- Ties the two track frames of an undercarriage together at the rear and carries two feet of the deck.
- Datum: the ground and the machine's middle.
- Each end is fixed to an upright S355 flange; the flanges' facing sides are 986 mm apart.
- The deck's feet stand on 8 mm pads, 257 mm to each side. The pads' top must be 388 mm above the ground.
- The tracks' middle planes are 600 mm to each side. If one corner carries its side's whole payload, that is 7.35 kN.
- The tracks' upper runs pass over the ends at 425 mm and may sag by 30 mm.
- At least 250 mm must stay free below.
- Knocks from stumps and stones, mud, paint finish.
- 150 a year.

The beam is bent by the feet and twisted when one track climbs, so a closed section suits it. I use stock S355 square tube, 100 x 100 x 5 mm, sawn square to 986 mm. It needs no other work before welding.

With its top at 380 mm, under the pads, it stays 15 mm below a sagging track. Its underside is at 280 mm, which gives 30 mm more clearance than asked.

The worst corner load acts 600 - 257 = 343 mm from the foot: 7.35 kN x 343 mm = 2.5 kN m. The tube's section modulus is about 54 cm³, so that makes 47 MPa. The low stress leaves room for the welds of flanges and pads, and for blows from below.

The model, in build123d:

```python
"""Rear cross beam.

It lies along z, about its own middle, which in the machine is 330 mm above the ground.
"""

from build123d import *

GAUGE = 1200
CROSS, CROSS_WALL, CROSS_R = 100, 5, 10
FRONT_JOINT_U, REAR_JOINT_U = 195, 95  # from a track's middle plane to where the beam's flange meets the track frame's, for the front and rear beams
BEAM_FLANGE_T = 12
FRONT_BEAM_L, REAR_BEAM_L = (GAUGE - 2 * (u + BEAM_FLANGE_T) for u in (FRONT_JOINT_U, REAR_JOINT_U))
width = CROSS
height = CROSS
wall = CROSS_WALL
radius = CROSS_R
length = REAR_BEAM_L

with BuildPart() as tube:
    with BuildSketch():
        RectangleRounded(width, height, radius)
        RectangleRounded(width - 2 * wall, height - 2 * wall, radius - wall, mode=Mode.SUBTRACT)
    extrude(amount=length / 2, both=True)

result = tube.part
```
